**Background:** In an oil diffusion pump, hot oil vapour rises through a hollow aluminium stage. This part closes the stage's top and turns the vapour down into a ring-shaped jet.

**Requirements** (heights from the stage's flat top rim)
- The rim is 116 mm across outside and 108 mm inside. Vapour leaves through ports between 3.5 and 10.5 mm below it.
- A land 121 mm across, 12 to 14 mm below the rim, is the throat's inner wall. The throat needs about 420 mm², even all round.
- A spring, 38 mm outside and 32 mm inside, presses down with 90 N at 8 mm above the rim.
- An M6 tie rod on the axis reaches 10 mm above the rim.
- Users lift the cold 3.9 kg jet stack by this part, through a 151 mm opening.
- A domed cover lies 46 mm above the rim on the axis, and 40 mm above it at radius 67 mm.
- Vacuum, with oil vapour near 230 °C.
- 300 a year.

The throat sets the main bore. At 123.2 mm over the 121 mm land it leaves a 1.1 mm gap, or π(61.6² − 60.5²) = 422 mm². Below the land the bore flares to 132 mm, so the vapour spreads downward and outward.

A register 116.2 mm across and 2 mm deep centres the cap on the rim. It is turned in one chucking with the throat bore, so only the register's 0.1 mm of play can shift the gap, to between 1.0 and 1.2 mm.

Aluminium 6061 matches the stage. A steel cap would grow less by (23 − 12)×10⁻⁶ × 210 K × 58 mm = 0.13 mm at the register and use up its 0.1 mm of play.

On top, a 31 mm spigot centres the spring. The knob stands inside the spring, 20 mm across with a 14 mm neck for the fingers.

The M6 thread is 13 mm deep for the rod's 10 mm. Its hole is blind, so no vapour escapes upward along the thread, but a fully threaded rod would trap about 0.15 cm³ of air above its end, which would leak slowly into the vacuum. The rod's designer is therefore asked for a flat 1 mm deep and 12 mm long on the rod's top end. That is deeper than the 0.6 mm thread and reaches 2 mm below the cap's underside, so the air leaves downward into the stage.

CAD program (OpenSCAD, mm):

```openscad
// Top jet cap. z = 0 is the top of its knob; the stage's rim lies at z = CAP_DEEP, 24 mm lower.
// TOP_JET_Z and SECOND_Z are the heights of these two from the pump's inlet face.

$fn = 192;

PLAY = 0.1;
SPRING_D = 38;
SPRING_WIRE = 3;
TOP_JET_Z = -115;
SECOND_Z = -139;
JET_R = 67;
RIM_R = 58;
TOP_THROAT_R = 60.5;
TOP_GAP = 1.1;
SPRING_SEAT = 16;
CAP_DEEP = SECOND_Z - TOP_JET_Z;
ROD_IN = 10;  // the blind hole needs a flat on the rod's end to vent it
SPRING_BORE = SPRING_D / 2 - SPRING_WIRE;
TOP_JET_OUT = [
    [9, 0], [10, -1], [10, -3], [7, -12],
    [SPRING_BORE - 0.5, -12], [SPRING_BORE - 0.5, -SPRING_SEAT],
    [23, -SPRING_SEAT], [JET_R, -20], [JET_R, -47]
];
TOP_JET_IN = [
    [RIM_R + PLAY, CAP_DEEP], [RIM_R + PLAY, CAP_DEEP - 2],
    [TOP_THROAT_R + TOP_GAP, CAP_DEEP - 2], [TOP_THROAT_R + TOP_GAP, -38],
    [JET_R - 1, -47]
];
eps = 0.01;

// A round piece between two sections that run the same way.
module turned(outside, inside) {
    rotate_extrude()
        polygon(concat(outside, [for (i = [len(inside) - 1 : -1 : 0]) inside[i]]));
}

// A drilled hole down from z = 0, with the drill's point and a thread.
module blind(d, depth, tap, tap_depth) {
    turned(
        [[tap / 2, eps], [tap / 2, -tap_depth], [d / 2, -tap_depth],
         [d / 2, -depth], [0, -depth - 0.3 * d]],
        [[0, eps]]
    );
}

difference() {
    turned(TOP_JET_OUT, concat([[0, 0], [0, CAP_DEEP]], TOP_JET_IN));
    translate([0, 0, CAP_DEEP])
        rotate([180, 0, 0])
            blind(5, ROD_IN + 6, 6, ROD_IN + 3);
}
```
